The rack links two opposed air pistons and turns a pinion below it. Take the piston axis and the rack's middle as datum.

Pistons seat at 80.25 each side. Each has a 13.97 mm pilot, 3.5 long, and an M10 screw that reaches 27 past the seat. Their guide bands, centred 7.75 beyond the seats, are the rack's only support.

The pinion has 20 teeth of module 2, pressure angle 20 degrees, and its axis is 28.5 below the piston axis. The rack travels 31.75 each way from the middle.

At 10 bar it pushes 3,117 N along the axis, and the teeth press it away with 1,134 N. It passes through a 39 mm round hole, and must also go through raised 5 mm at assembly. Backlash matters. It runs greased, a million strokes between overhauls; 200 a year.

42CrMo4 takes induction hardening on the teeth and keeps a tough core. The rack is bright flat bar, 20 wide, milled to 21 high. Raised 5 mm, its corners lie 18.5 from the axis, inside the hole's 19.5.

At the end of the stroke the nearer band takes 922 N at 56 mm from the pinion, which makes 52 N m. Under the tooth gaps 16.5 mm of height is left, so the stress is 52,000 / (20 x 16.5² / 6) = 57 MPa.

The pitch line is 8.5 below the axis and is held to 0.03 mm from the pilots' seats, since it sets the backlash.

Each end has a 14 mm recess, 4 deep, and an M10 thread. Near the ends only 1 mm remains between thread and tooth gaps. Those teeth never mesh: contact stays within 38 of the middle, and the holes stop 46.7 from it. The last 5 mm at each end has no gap, so the pilot is fully surrounded.

The model, in CadQuery:

```python
"""Rack. About the piston axis, teeth down. Each end keeps a full land round the piston's pilot"""

import math
import cadquery as cq

LEAD = 0.5  # lead-in at bores and pilots
CORE = {4: 3.3, 5: 4.2, 6: 5, 8: 6.8, 10: 8.5}  # tap drills for ISO metric coarse threads
DRILL_POINT = 140
MODULE = 2
PRESSURE_ANGLE = 20
RACK_BACKLASH = 0.06
TOOTH_ROOT_RADIUS = 0.38 * MODULE  # ISO 53 profile A, on pinion and rack
TOOTH_PITCH = math.pi * MODULE
RACK_LENGTH = 160.5
RACK_WIDTH = 20
RACK_HEIGHT = 21  # over the teeth
RACK_GAPS = 24
RACK_PITCH_LINE = RACK_HEIGHT / 2 - MODULE  # below the piston axis; held to 0.03 from the pilots' seats, and gauged over pins
RACK_PILOT_D = 14
RACK_PILOT_DEPTH = 4
ROOT_RADIUS = 0.5  # inside corners of the hardened pieces
RACK_THREAD_DEPTH = 29.5
RACK_DRILL_DEPTH = 32
PISTON_SCREW_D = 10


def stepped_hole(*steps, lead=LEAD):
    """Cutter for a hole that goes down from z = 0 in (diameter, depth) steps, with a chamfered mouth and a drill's point."""
    points, top = [(0, 0), (steps[0][0] / 2 + lead, 0)], lead
    for d, depth in steps:
        points += [(d / 2, -top), (d / 2, -depth)]
        top = depth
    points.append((0, -top - steps[-1][0] / 2 / math.tan(math.radians(DRILL_POINT / 2))))
    return cq.Workplane("XZ").polyline(points).close().revolve(360, (0, 0, 0), (0, 1, 0))


slope = math.tan(math.radians(PRESSURE_ANGLE))
half_gap = TOOTH_PITCH / 4 + RACK_BACKLASH / 2
gap = (
    cq.Workplane("XZ", origin=(0, 0, -RACK_PITCH_LINE))
    .polyline([(way * (half_gap - slope * z), z) for way, z in ((-1, -MODULE), (1, -MODULE), (1, 1.25 * MODULE), (-1, 1.25 * MODULE))])
    .close()
    .extrude(RACK_WIDTH, both=True)
    .edges("|Y and >Z")
    .fillet(TOOTH_ROOT_RADIUS)
)
gaps = cq.Workplane("XY").rarray(TOOTH_PITCH, 1, RACK_GAPS, 1).eachpoint(lambda loc: gap.val().moved(loc))
rack = cq.Workplane("XY").box(RACK_LENGTH, RACK_WIDTH, RACK_HEIGHT).cut(gaps)

hole = stepped_hole(
    (RACK_PILOT_D, RACK_PILOT_DEPTH),
    (PISTON_SCREW_D, RACK_THREAD_DEPTH),
    (CORE[PISTON_SCREW_D], RACK_DRILL_DEPTH),
).translate((0, 0, RACK_LENGTH / 2))
for angle in (-90, 90):
    rack = rack.cut(hole.rotate((0, 0, 0), (0, 1, 0), angle))

result = (
    rack.edges("%CIRCLE")
    .filter(lambda e: math.isclose(e.radius(), RACK_PILOT_D / 2, abs_tol=1e-6) and abs(e.Center().x) < RACK_LENGTH / 2 - 1)
    .fillet(ROOT_RADIUS)
)
```
